A sprung pin locks the sliding post of a stepper's handlebar. This part holds pin and spring, and when turned by hand with about 3 N m it also presses on the post to stop it rattling. Distances run outward from the post's surface. The fixed thread, M16 × 1.5, lies from 3.5 to 15.5 mm. The pin is 10 mm in diameter out to 9 mm, then 7.4 mm to 18 mm, then a 6 mm stem; it must pull out 8 mm and stop there, and may carry 2.7 kN sideways when the handlebar is twisted. The spring is 9.4 mm across and 17 mm long when fitted, and pushes on the pin's step at 9 mm. A knob whose back is at 18 mm turns this part but moves out with the pin. Yearly number: 30,000.

The knob must turn the sleeve yet slide on it, so the outer end is a hexagon. I start from 17 mm hexagon bar in mild steel and turn only the front, then zinc plate it. The hexagon runs from 18 to 30 mm; with the knob pulled out 8 mm, 4 mm is still engaged.

The M16 thread covers the first 15 mm, followed by a 3 mm relief for the tool. The hexagon begins 2.5 mm outside the fixed thread, so the nose reaches the post before the shoulder can bottom.

A 10.2 mm bore, 26 mm deep, guides the pin and houses the spring: from the pin's step at 9 mm to the floor is the required 17 mm. The pin's 7.4 mm neck ends at 18 mm and meets that floor after 8 mm, which ends the pull. A 6.3 mm hole lets the stem through.

CAD program (FreeCAD, mm):

```python
"""Lock sleeve. The knob turns it by its hexagon, and its nose then clamps the upper post."""

import math

import FreeCAD as App
import Part
from FreeCAD import Vector

lock_thread, lock_pitch, lock_af, lock_head, lock_floor, lock_end = 16, 1.5, 17, 18, 26, 30
pin_d = 10
pin_stem = 6

lock_relief, lock_bores = (lock_thread / 2 - 1, lock_head - 2 * lock_pitch), (pin_d + 0.2, pin_stem + 0.3)

r, (root, relief) = lock_thread / 2, lock_relief
nose = Part.makeCone(root, r, 1)
thread = Part.makeCylinder(r, relief - 1, Vector(0, 0, 1))
neck = Part.makeCylinder(root, lock_head - relief, Vector(0, 0, relief))

corner = lock_af / 2 / math.cos(math.pi / 6)
points = [
    Vector(corner * math.cos(i * math.pi / 3), corner * math.sin(i * math.pi / 3), lock_head)
    for i in range(6)
]
hexagon = Part.Face(Part.makePolygon(points + points[:1])).extrude(Vector(0, 0, lock_end - lock_head))

sleeve = nose.multiFuse([thread, neck, hexagon])
for d, depth in zip(lock_bores, (lock_floor, lock_end)):
    sleeve = sleeve.cut(Part.makeCylinder(d / 2, depth))

result = sleeve.removeSplitter()
Part.show(result)
```
